The head of a wall fan swings left and right on a vertical shaft. The shaft turns with a steel deck above and runs in a fixed plastic neck below.

Datum: top face of the deck, z up.

- Deck: 4 mm thick, hole 10.2 mm. The shaft must never turn or lift in it.
- Bearings in the neck, both 10.3 mm bore: z −4 to −22, and z −65 to −74.
- A standard 8 mm retaining clip (DIN 6799, 1 mm thick) goes on under the lower bearing.
- Three motor leads, one of 3 mm and two of 2.4 mm, run along the swing axis and twist by ±41°. Their jackets must not be cut.
- Above the deck, 5 mm of height is free.
- Worst bending moment at the deck: 14.4 Nm.

Needed: 30,000 a year, for dry indoor use.

Leads on the axis mean a hollow shaft. The bore is 6.2 mm, which takes the three leads side by side, and both mouths are countersunk to 7.2 mm so no edge cuts a jacket.

Outside it is 10 mm, to run in the bearings. The hollow section has 84 mm³ of bending modulus, so 14.4 Nm gives 172 MPa, which cold-worked low-carbon steel carries.

I cold-head it from C10C: a 16 by 2.5 mm head lies on the deck and is welded there, so the shaft turns with the deck. The bore is too long and thin to form in heading, so it is drilled to 5.8 mm half way from each end, about 41 mm each. Where the two drillings meet they leave a step and a burr that could cut the twisting leads, so a long reamer then opens the bore to 6.2 mm in one pass right through.

The clip's groove is 8 mm across, just below the lower bearing. It leaves 0.9 mm of wall over the bore, with 3.5 mm of shaft beyond it. Zinc plating protects it.

CAD program (FreeCAD, mm):

```python
"""Spindle."""

import FreeCAD as App
import Part
from FreeCAD import Vector

NECK_H = 105
NECK_FLOOR = 51
SPINDLE_D, SPINDLE_HEAD, SPINDLE_L, CLIP_D, CLIP_T = 10, (16, 2.5), 79, 8, 1
SPINDLE_BORE, SPINDLE_MOUTH = 6.2, 7.2
DECK_T = 4
DECK_Z = 16

DECK_TOP = DECK_Z + DECK_T
CLIP_Z = NECK_FLOOR - 0.5 - CLIP_T - NECK_H - DECK_TOP
SPINDLE = [(0, -SPINDLE_L), (SPINDLE_D / 2 - 0.6, -SPINDLE_L), (SPINDLE_D / 2, 0.6 - SPINDLE_L), (SPINDLE_D / 2, 0), (SPINDLE_HEAD[0] / 2, 0),
           (SPINDLE_HEAD[0] / 2, SPINDLE_HEAD[1] - 0.5), (SPINDLE_HEAD[0] / 2 - 0.5, SPINDLE_HEAD[1]), (0, SPINDLE_HEAD[1])]

profile = Part.makePolygon([Vector(x, 0, z) for x, z in SPINDLE + SPINDLE[:1]])
spindle = Part.Face(profile).revolve(Vector(0, 0, 0), Vector(0, 0, 1), 360)
bore = Part.makeCylinder(SPINDLE_BORE / 2, SPINDLE_L + SPINDLE_HEAD[1] + 2, Vector(0, 0, -SPINDLE_L - 1))
spindle = spindle.cut(bore)

mouths = [e for e in spindle.Edges
          if isinstance(e.Curve, Part.Circle) and abs(e.Curve.Radius - SPINDLE_BORE / 2) < 1e-6]
spindle = spindle.makeChamfer((SPINDLE_MOUTH - SPINDLE_BORE) / 2, mouths)

# groove for DIN 6799 8
groove = Part.makeCylinder(SPINDLE_D, CLIP_T + 0.05, Vector(0, 0, CLIP_Z)).cut(
    Part.makeCylinder(CLIP_D / 2, CLIP_T + 0.05, Vector(0, 0, CLIP_Z))
)

result = spindle.cut(groove)
Part.show(result)
```
